A light racing robot rolls on sponge-covered wheels, 36.4 mm across the sponge and 53 mm wide. Sponge alone tears and picks up dust, so each wheel needs a skin that grips a smooth, dry, painted track with a friction coefficient of about 1. The wheel carries 2.4 N, and 12 N in a knock, and must slip no earlier than 0.044 N m. The finished wheel has to measure within 0.5 mm of 37 mm, and the sponge must still flex. Four wheels a year are covered by students at a bench.

Grip comes from a soft, clean surface, and silicone sheet has one that can be wiped free of dust between runs. At a friction coefficient of 1, the 2.4 N load on an 18.5 mm radius gives the 0.044 N m asked for. That coefficient remains to be tested on the track.

The sheet is 0.3 mm thick, which brings the wheel to 37.0 mm and lets the sponge do the flexing.

Moulding a ring for four wheels makes no sense. I cut a strip 53 mm wide and about 115 mm long from self-adhesive sheet and wrap it round. It sticks over its whole area, so the pull of the drive is spread over the sponge.

The ends stop 0.3 mm short of each other. An overlap would make a bump once per turn; a narrow gap does not.

CAD program (build123d, mm):

```python
"""Tread. Self-adhesive silicone sheet, stuck on all round; its ends butt at +x."""

from build123d import *

WHEEL_D, WHEEL_W = 37, 53
TREAD_T = 0.3
TREAD_SEAM = 0.3  # gap left between the ends


def ring(outside, inside, length):
    with BuildPart() as part:
        with BuildSketch():
            Circle(outside / 2)
            Circle(inside / 2, mode=Mode.SUBTRACT)
        extrude(amount=length)
    return part.part


with BuildPart() as tread:
    add(ring(WHEEL_D, WHEEL_D - 2 * TREAD_T, WHEEL_W))
    Box(WHEEL_D, TREAD_SEAM, WHEEL_W, align=Align.MIN, mode=Mode.SUBTRACT)

result = tread.part
```
